A manipulator's head swings a quarter turn each way, and something solid has to end the travel.

- The stop is fixed to the swinging side, on an axis parallel to the pivot and 151 mm from it.
- Two plates hold it: one 19.05 mm thick, and below it one 12.7 mm thick, with 15.2 mm between them.
- A 12.7 mm sector turns in that gap. Its rim has a radius of 138 mm and must pass the stop freely. Two ears on it strike the stop at the ends of travel.
- Greatest moment about the pivot: 4.6 kN·m.
- Made 150 times a year, and not meant to be replaced.

At 151 mm radius, 4.6 kN·m becomes 30.5 kN on the stop. Held in a plate on each side of the sector, it works in double shear, so a plain round post does the job.

The sector's rim sets the upper limit on size. A 25.4 mm bar would leave only 0.3 mm of clearance, too little after welding. A 22.2 mm bar leaves 1.9 mm, and its shear stress is 30,500 / (2 × 388) = 39 MPa, far below what S355 bears.

The post is sawn from bar to 47 mm, which is flush with the outer faces of both plates, and welded to each. A round face also meets either ear in the same way, so it needs no machining and cannot be fitted the wrong way round.

The model, in build123d:

```python
"""Swing stop, about its own axis; z = 0 is the lower plate's underside."""

from functools import cache
from build123d import *

T13 = 12.7
T19 = 19.05
POST_L = 90
FOOT = (Align.CENTER, Align.CENTER, Align.MIN)
YOKE_GAP = 76
YOKE_T = T19  # the upper plate
YOKE_TOP = YOKE_GAP + YOKE_T
SWING_STOP_D = 22.225
SECTOR_Z = YOKE_GAP - 1 - T13
TAB_Z = SECTOR_Z - 1.5 - T13


def make_plain_post(d, length=POST_L):
    with BuildPart() as post:
        Cylinder(d / 2, length, align=FOOT)
    return post.part


@cache
def make_swing_stop():
    return make_plain_post(SWING_STOP_D, YOKE_TOP - TAB_Z)


result = make_swing_stop()
```
